- Window for the white nose lamp of a toy quadcopter. It should glow evenly, so that a child can tell front from back in a dim room.
- Datum: bottom centre of the window's outer face; y runs inward, z up, mm.
- It stands in a slot 4.1 wide and 6.85 high, cut through a lower and an upper shell that meet at z 3. The inner face of their wall lies at y 0.6 to 0.9.
- The lower shell's floor is at z 0. A rib 1.5 high stands on it at y 2.15. Above the rib, the front edge of the flight board lies at y 2.2, from z 4 to 4.8; the board is fitted before the window.
- Dropped in from above before the upper shell closes; it must not fall in or out after that.
- Knocks from walls at 1 m/s.
- 200,000 needed a year.

Frosted PC spreads the lamp's light and takes knocks without cracking. The lens is one small moulding in two steps.

The front pane is 3.8 wide, 6.7 high and 1 thick, which leaves 0.15 of play at each side and on top. Its corners are rounded by 0.4.

Behind it lies a flange of the same thickness, 5.2 wide and so wider than the slot by 0.55 a side. It can't pass out through the wall. The rib behind it, 0.15 away, keeps its foot from sliding in, and the flight board's edge, 0.2 away, keeps it from tipping in over the rib. The flange ends 1.1 below the pane's top. With both shells closed the lens is trapped, with no glue or screw.

The model, in CadQuery:

```python
"""Nose lens."""

import cadquery as cq

FLOOR_Z = 9.8
FRAME_WALL = 0.8
FLOOR_TOP = FLOOR_Z + FRAME_WALL
NOSE_LENS_WIDTH = 3.8
NOSE_LENS_TOP = 17.3
LENS_CORNER = 0.4
LENS_WALL = 1


def make_nose_lens():
    """A frosted pane; its flange lies between the wall and a rib. The face is on y = 0."""
    pane = (
        cq.Workplane("XY")
        .box(NOSE_LENS_WIDTH, LENS_WALL, NOSE_LENS_TOP - FLOOR_TOP, centered=(True, False, False))
        .edges("|Y")
        .fillet(LENS_CORNER)
    )
    flange = (
        cq.Workplane("XY", origin=(0, LENS_WALL, 0))
        .box(NOSE_LENS_WIDTH + 1.4, LENS_WALL, NOSE_LENS_TOP - FLOOR_TOP - 1.1, centered=(True, False, False))
    )
    return pane.union(flange)


result = make_nose_lens()
```
